A sweeping brush has its gearmotor inside a rotating aluminium tube. This part passes the torque from the motor's shaft to the tube.

Take the shaft's shoulder as zero. The shaft is 19.97 mm in diameter and 23.5 mm long, with an M6 thread in its end. Its key is 6 mm wide, 20 mm long and stands 2.5 mm above the shaft. A 28 mm washer goes under the end screw. The tube has an 86 mm bore and a 2 mm wall, with two opposite 6.6 mm holes, 12 mm from the shoulder. The part slides in from the tube's end together with the motor.

Torque is 12 N m in steady work and 30 N m at peak, at 300 rpm, with some damp and salt. Sixty a year.

Turned from 6061 bar, the disc is 85.6 mm in diameter, so it slides into the tube with 0.2 mm all round and still centres the drive.

It is 24 mm thick. That stands 0.5 mm past the shaft's end, so the washer clamps the disc against the shoulder and not the shaft against itself. The thickness also gives the key its full length. At 30 N m the key pushes with 3,000 N on 20 × 2.5 mm, which is 60 MPa and safe in this alloy. The keyway is broached through.

Two M6 threads enter from the rim at mid-thickness, opposite each other, to meet the tube's holes. Each carries about 350 N at peak, and the 12 mm of thread leaves solid metal round the bore.

Four 18 mm holes between the threads and the keyway's line take out about a fifth of the weight. It stays bare, as 6061 stands some damp and the caps close the tube.

The model, in FreeCAD:

```python
"""Drive disc."""

import math
import FreeCAD as App
import Part
from FreeCAD import Vector

Z = Vector(0, 0, 1)
PITCH = {3: 0.5, 4: 0.7, 5: 0.8, 6: 1, 8: 1.25, 10: 1.5}
CORE = {3: 2.5, 4: 3.3, 5: 4.2, 6: 5, 8: 6.8, 10: 8.5}  # tap drills
KEY = 6
KEY_TOP = 12.8
SHAFT_D = 20
CORE_D = 90
CORE_WALL = 2
DISC_W = 24


def polar(r, angle, z=0):
    return Vector(r * math.cos(math.radians(angle)), r * math.sin(math.radians(angle)), z)


def tapped(m, point, way, depth):
    """Blind threads, with the tap drill two pitches deeper."""
    start = point - way  # 1 mm outside the rim
    thread = Part.makeCylinder(m / 2, depth + 1, start, way)
    drill = Part.makeCylinder(CORE[m] / 2, depth + 2 * PITCH[m] + 1, start, way)
    return thread.fuse(drill)


CORE_FIT = CORE_D - 2 * CORE_WALL - 0.4

# Half section with chamfers of 0.5 at the bore and 0.8 at the rim
r0, r1 = SHAFT_D / 2, CORE_FIT / 2
profile = [
    (r0, 0.5), (r0 + 0.5, 0),
    (r1 - 0.8, 0), (r1, 0.8),
    (r1, DISC_W - 0.8), (r1 - 0.8, DISC_W),
    (r0 + 0.5, DISC_W), (r0, DISC_W - 0.5),
]
points = [Vector(r, 0, z) for r, z in profile]
section = Part.Face(Part.makePolygon(points + points[:1]))
disc = section.revolve(Vector(0, 0, 0), Z, 360)

cuts = [Part.makeCylinder(18 / 2, DISC_W, polar(27, angle), Z) for angle in (45, 135, 225, 315)]
cuts.append(Part.makeBox(KEY_TOP, KEY, DISC_W, Vector(0, -KEY / 2, 0)))  # keyway
for angle in (90, 270):
    cuts.append(tapped(6, polar(CORE_FIT / 2, angle, DISC_W / 2), polar(-1, angle), 12))

for tool in cuts:
    disc = disc.cut(tool)

result = disc.removeSplitter()
Part.show(result)
```
